Opposite its gear, a robot's wrist runs on a ball bearing, and this part supports that bearing from the fork's cheek while four leads of up to 4.2 mm pass through to the wrist as it swings ±120°. Measured from the fork's middle plane, the cheek lies between 46.5 and 61 mm, with a Ø45 mm bore, a Ø65 mm recess whose floor is at 56 mm, and four M3 threads on Ø55 mm; the 40 × 52 × 7 mm bearing sits in the wrist from 37 to 44 mm. The gear alone must locate the wrist sideways. A payload with the swing axis upright tilts the wrist with 20 N m, shared with the gear 90 mm away. A hollow cover closes over the cheek; 500 a year.

The load is small: 20 N m over 90 mm gives 220 N at the bearing, which bends the hollow end by less than 1 MPa. What matters is that the bearing's seat runs true to the cheek's bore, and turning both diameters from 6061-T6 bar gives that.

The flange is Ø64 × 5 mm and ends flush with the cheek. A pilot of Ø44.96 mm centres the part in the cheek, and the end of Ø39.99 mm carries the bearing's inner ring with a sliding fit. The shoulder stops 1 mm short of the bearing, so the ring can float and the gear alone locates the wrist.

A bore of Ø30 mm gives the leads room to twist, and its outer edge is opened by a 2 mm chamfer so that they do not chafe.

CAD program (CadQuery, mm):

```python
"""Trunnion. z = 0 is the flange's seat on the recess floor, 56 from the fork's middle plane; z points outward, away from the wrist."""

import cadquery as cq

LEAD = 0.5  # lead-in chamfer
FIT = 0.04
SLIDING = 0.01
FLOAT = (1, 0.5)
M3_CLEAR, M3_HEAD = 3.4, 5.5
CHEEK_OUT = 61
TRUNNION_D, TRUNNION_T, TRUNNION_PILOT, TRUNNION_BORE, TRUNNION_PCD = 64, 5, 45, 30, 55
J5_BEARING, J5_BEARING_Y = (40, 52, 7), 37

TRUNNION_END = J5_BEARING_Y - CHEEK_OUT + TRUNNION_T
TRUNNION_SHOULDER = TRUNNION_END + J5_BEARING[2] + FLOAT[0]

bore_r = TRUNNION_BORE / 2
journal_r = (J5_BEARING[0] - SLIDING) / 2
pilot_r = (TRUNNION_PILOT - FIT) / 2
flange_r = TRUNNION_D / 2

# (radius, height)
TRUNNION = [
    (bore_r, TRUNNION_END + LEAD),
    (bore_r + LEAD, TRUNNION_END),
    (journal_r - LEAD, TRUNNION_END),
    (journal_r, TRUNNION_END + LEAD),
    (journal_r, TRUNNION_SHOULDER),
    (pilot_r - LEAD, TRUNNION_SHOULDER),
    (pilot_r, TRUNNION_SHOULDER + LEAD),
    (pilot_r, 0),
    (flange_r - LEAD, 0),
    (flange_r, LEAD),
    (flange_r, TRUNNION_T - LEAD),
    (flange_r - LEAD, TRUNNION_T),
    (bore_r + 2, TRUNNION_T),
    (bore_r, TRUNNION_T - 2),
]

trunnion = (
    cq.Workplane("XZ")
    .polyline(TRUNNION)
    .close()
    .revolve(360, (0, 0), (0, 1))
    .faces(">Z")
    .workplane(origin=(0, 0, TRUNNION_T))
    .polarArray(TRUNNION_PCD / 2, 45, 360, 4)
    .cboreHole(M3_CLEAR, M3_HEAD + 0.5, 2.5)
)

result = trunnion
```
